The operator swings a balanced tool arm through 90 degrees with one hand, a few hundred times a day. He needs something to hold at its right side.

Your datum is the flat side face of the arm's head, with the handle's axis square to it. There is an M6 thread there, 11 mm deep. At this point the arm needs up to 8 N, square to the handle.

One obstacle: with the arm raised, a post with a flat face stands 14 mm behind the handle's axis, from 42 to 68 mm out. The handle must not touch it. In front there is free room. Further out, from 71 mm on, the front of the control cabinet stands 29 mm behind the axis, and its screw heads reach to 19 mm. The cabinet stands loose on the bench. The hand should stay at least 40 mm clear of the head, which gets warm. Twenty a year, used indoors with bare or gloved fingers.

A stem with a knob at its end keeps the fingers away from the warm head and gives them something to close on. It is turned in one piece from 6061 aluminium and anodised.

The stem is 11 mm in diameter and 72 mm long, so the knob starts beyond the post, which ends at 68 mm, and well beyond the 40 mm asked for. The knob is 25 mm across and ends 92 mm out. On a 44 mm stem it would lie in front of the post, with 1.5 mm between them when the arm is raised. That clears the post but not a hand: fingers on the knob's front can't pull the arm down, and those that reach round it are trapped against the post when the arm is raised again. A finger needs about 25 mm there. Beyond the post, the cabinet's screw heads would leave only 6.5 mm behind the knob. The cabinet's designer is therefore asked to set it 20 mm further back, with its cables and hoses longer to suit, which leaves 26.5 mm. As it stands loose, the setting-up instructions must give that place. The stem passes the post with 8.5 mm between them, too little for a finger, so the hand belongs on the knob. A 3 mm chamfer eases the outer edge.

The M6 thread is 7 mm long behind a 2 mm relief, so the stem's shoulder seats flat on the head. The relief, 4.6 mm in diameter, is the weakest section. With 8 N at 83 mm it sees 664 / 9.6 = 69 MPa, a quarter of the alloy's yield, even if the shoulder carried nothing.

The part in CadQuery (millimetres):

```python
"""Arm handle."""

import cadquery as cq

LEAD = 0.4  # lead-in of bores and shaft ends

# A half section (radius, height), revolved about Z.
result = (
    cq.Workplane("XZ")
    .polyline([
        (0, -9), (3 - 0.7, -9), (3, -9 + 0.7), (3, -2), (2.3, -2), (2.3, 0), (5.5, 0),
        (5.5, 72), (12.5, 75),  # the knob starts beyond the post, which ends at 68
        (12.5, 92 - 3), (12.5 - 3, 92),
        (4 + LEAD, 92), (4, 92 - LEAD), (4, 90), (0, 90),
    ])
    .close()
    .revolve(360, (0, 0, 0), (0, 1, 0))
)
result = result.edges("%CIRCLE").edges(cq.selectors.NearestToPointSelector((0, 0, 72))).fillet(2)
result = result.edges("%CIRCLE").edges(cq.selectors.NearestToPointSelector((0, 0, 75))).fillet(1)
```
